Children enter an upper bunk through a gap at its foot. Two short guards run from the front post to that gap, and their free ends need holding.

- Heights from the floor; y from the bed's centreline, positive to the rear.
- The guards end at y −35. They are 65 high, 21 thick, centred at 1,095 and 1,229.
- An end rail below runs from 886 to 997, 21 thick, its outer face flush with theirs.
- On the rail's inner face a steel bracket covers y −56 to −40 up to 917.
- The entrance runs from the guards' ends to a post at y +430 and must stay 300 to 500 wide.
- Children climb past the outer side, so no fastener may stand proud there.
- The top guard takes a 500 N outward push at its free end.
- Make 2,000 a year.

The push tries to tear this upright off the end rail, while the side that children brush past must stay smooth. So the strong screws come from the bed's side: four 7 mm furniture screws through the rail, into 5 mm pilots 18 deep. The outer face shows only three countersunk 4 mm screws, one in each guard and one that holds the upright to the rail while the others are driven.

The piece is planed pine, 65 x 21 x 370, flush with the guards' ends, so it edges a 465 mm entrance. Its foot, at 891.5, bears on the rail. The upper pair of screws, at 975, then carries at most 500 x 337.5 / 83.5 / 2 = 1,010 N each. The lower pair sits at 928, where its 15 mm heads clear the bracket by 3.5.

With no help from the guards, the wood at the upper pair would see 127 N·m on 4,043 mm³, or 31 MPa. Graded pine bears about 24, so the sharing must be tested.

It is cut, rounded at its ends, jig-drilled and lacquered. Both ends stand 21 out from the guard and the rail, where children climb past, and easing only the long edges would leave them square there. So every edge is rounded to 2 mm but the foot's inner one, which lies against the rail and stays square to bear at 891.5.

The part in FreeCAD (millimetres):

```python
"""Stiffener. It edges the entrance; four furniture screws come into it from the bed's side.

The origin is the middle of the piece, 1,076.5 above the floor; +y points outward, +x towards the front post.
"""

import FreeCAD as App
import Part
from FreeCAD import Vector

BOARD = 21
EASE = 2
GUARD_H = 65
GUARD_Z = (1095, 1229)                  # middles of the guards
BORE_PITCH = 32                         # between the two furniture screws of a pair
STIFFENER_L = 370
STIFFENER_SCREW_Z = (935, *GUARD_Z)
TIE_Z = (928, 975)
PILOT_7 = 5
CLEAR_4 = 4.5
SINK_4 = 8
BOARD_PILOT_DEPTH = 18
BOTH = (-1, 1)
HALF = BORE_PITCH / 2
STIFFENER_Z = GUARD_Z[1] + GUARD_H / 2 - STIFFENER_L / 2
TIES = [(s * HALF, z) for s in BOTH for z in TIE_Z]


def planed(x, y, z):
    """A pine board with its edges eased, all but the foot's inner one, which bears on the rail."""
    board = Part.makeBox(x, y, z, Vector(-x / 2, -y / 2, -z / 2))
    inner_foot = Vector(0, -y / 2, -z / 2)
    eased = [e for e in board.Edges if e.CenterOfMass.distanceToPoint(inner_foot) > 0.001]
    return board.makeFillet(EASE, eased)


def screw_hole(z):
    """A countersunk clearance hole, from the outer face through the board."""
    head = Vector(0, BOARD / 2, z - STIFFENER_Z)
    inward = Vector(0, -1, 0)
    shank = Part.makeCylinder(CLEAR_4 / 2, BOARD, head, inward)
    sink = Part.makeCone(SINK_4 / 2, 0, SINK_4 / 2, head, inward)
    return shank.fuse(sink)


def pilot(x, z):
    """A blind pilot hole, from the inner face."""
    return Part.makeCylinder(PILOT_7 / 2, BOARD_PILOT_DEPTH,
                             Vector(x, -BOARD / 2, z - STIFFENER_Z), Vector(0, 1, 0))


upright = planed(GUARD_H, BOARD, STIFFENER_L)
for z in STIFFENER_SCREW_Z:
    upright = upright.cut(screw_hole(z))
for x, z in TIES:
    upright = upright.cut(pilot(x, z))

result = upright
Part.show(result)
```
